- Loose extension piece that raises one lifting pad of a vehicle jack by 33 mm. The mechanic drops it in by hand, without tools.
- Below: a 30 mm thick arm with a 38.5 mm through bore.
- Above: the pad's saddle, with a spigot 38 mm across and 25 mm long under a 50 mm collar.
- Stored in a 6 mm plate with 40 mm holes at 54 mm pitch, next to others of its kind.
- Load: 10 kN straight down, with some side push as the vehicle settles.
- Gets dropped, wet and salty.
- 2,000 a year, two per jack.

The piece repeats the joint it sits in: a 38 mm spigot below and a 38.5 mm socket above, so the saddle fits with or without it.

The socket is 26 mm deep, 1 mm more than the saddle's spigot. The saddle's collar therefore lands on the rim and the spigot never bottoms. That leaves a 7 mm floor within the 33 mm rise. The body is 50 mm across, which matches the saddle's collar, rests over the rack's 40 mm hole and leaves 4 mm to its neighbour. Inside its chamfer the rim offers about 645 mm², so 10 kN presses with only 16 MPa.

The spigot is 25 mm long and stays within the arm's 30 mm. A 1 mm chamfer helps it find the bore. It is turned from S355 bar in simple cuts and zinc-plated, since paint would rub off a loose fit.

The part in CadQuery (millimetres):

```python
"""Short adapter."""

import cadquery as cq

CHAMFER = 1
SPIGOT_D = 38
SPIGOT_L = 25
SOCKET_D = 38.5
COLLAR_D = 50
SHORT_ADAPTER = (33, 26)


def spigot(collar_h):
    """A collar on z = 0 with the 38 spigot under it."""
    return (
        cq.Workplane("XY")
        .circle(COLLAR_D / 2)
        .extrude(collar_h)
        .faces("<Z")
        .workplane()
        .circle(SPIGOT_D / 2)
        .extrude(SPIGOT_L)
        .faces("<Z")
        .edges()
        .chamfer(CHAMFER)
    )


def adapter(rise, depth):
    return (
        spigot(rise)
        .faces(">Z")
        .edges()
        .chamfer(CHAMFER)
        .faces(">Z")
        .workplane()
        .hole(SOCKET_D, depth)
    )


result = adapter(*SHORT_ADAPTER)
```
